Raising and holding a drone's landing leg is this part's job. Take z = 0 at the face of an 8 x 16 x 5 mm thrust ball bearing; behind it lies an 8 mm bush, 6 mm long. A second thrust bearing, 3 x 8 x 3.5 mm, has its face at z = 42. A brass nut with an M5 x 0.8 thread, 10 mm long, travels with its middle from z = 7.5 to 33.9. A gear motor's D shaft, 3 mm and 2.5 mm over the flat, reaches to z = -3.5 and turns at 400 rpm with 0.025 N m, or 0.05 N m at the start. A hard landing pushes the nut towards z = 0 with 0.81 kN, and the leg must hold with the power off. Dust gets in, and 400 are needed a year.

The M5 thread has a lead angle of about 3 degrees, well under the friction angle of oiled brass on steel, so the leg cannot drive it back. I turn it from 303 stainless, which cuts cleanly and does not rust under dust.

A collar, 12 mm across and 1.5 mm thick, passes the landing load to the large bearing. The thinnest loaded section is the 3.9 mm relief beside it: 810 N / 11.9 mm² = 68 MPa. The thread runs from 3.1 to 39.3 mm and covers the nut's travel but for the relief at one end.

The journals are 7.98 and 2.98 mm, so both bearings slip on by hand. The tail's shoulder lies at 41.8 mm and leaves 0.2 mm of end play, so the screw never binds. A slot 2.55 mm wide and 6.5 mm deep in the thick journal takes the D shaft, and the motor just pulls out.

The model, in OpenSCAD:

```openscad
// Lead screw.

$fn = 96;

EDGE_BREAK = 0.3;
SCREW_D = 5;
HOUSING_WINDOW = -25.5;
THRUST_BEARING = [8, 16, 5];  // thrust ball bearing F8-16M
TAIL_BEARING = [3, 8, 3.5];  // thrust ball bearing F3-8M
TAIL_X = 16.5;
JOURNAL_PLAY = 0.02;
END_PLAY = 0.2;
JOURNAL_L = 9.5;
TAIL_L = 5;
COLLAR = [12, 1.5];
DRIVE_SLOT = [2.55, 6.5];
SCREW_TAIL = TAIL_X - HOUSING_WINDOW - END_PLAY;  // from the collar's face to the tail's shoulder
eps = 0.01;

// Along z from the collar's face: slotted journal, collar, relief, M5 thread, shoulder and tail journal.
module lead_screw_profile() {
    r = SCREW_D / 2;
    tail = SCREW_TAIL;
    journal = (THRUST_BEARING[0] - JOURNAL_PLAY) / 2;
    tip = (TAIL_BEARING[0] - JOURNAL_PLAY) / 2;
    polygon([
        [0, -JOURNAL_L],
        [journal - EDGE_BREAK, -JOURNAL_L],
        [journal, EDGE_BREAK - JOURNAL_L],
        [journal, 0],
        [COLLAR[0] / 2, 0],
        [COLLAR[0] / 2, COLLAR[1]],
        [1.95, COLLAR[1]],
        [1.95, COLLAR[1] + 1.6],
        [r, COLLAR[1] + 1.6],
        [r, tail - 2.5],
        [1.95, tail - 1.95],
        [1.95, tail],
        [tip, tail],
        [tip, tail + TAIL_L - EDGE_BREAK],
        [tip - EDGE_BREAK, tail + TAIL_L],
        [0, tail + TAIL_L]
    ]);
}

module screw() {
    difference() {
        rotate_extrude() lead_screw_profile();
        translate([-COLLAR[0] / 2, -0.25 - DRIVE_SLOT[0] / 2, -JOURNAL_L - eps])
            cube([COLLAR[0], DRIVE_SLOT[0], DRIVE_SLOT[1] + eps]);  // takes the D shaft, 2.5 over its flat
    }
}

screw();
```
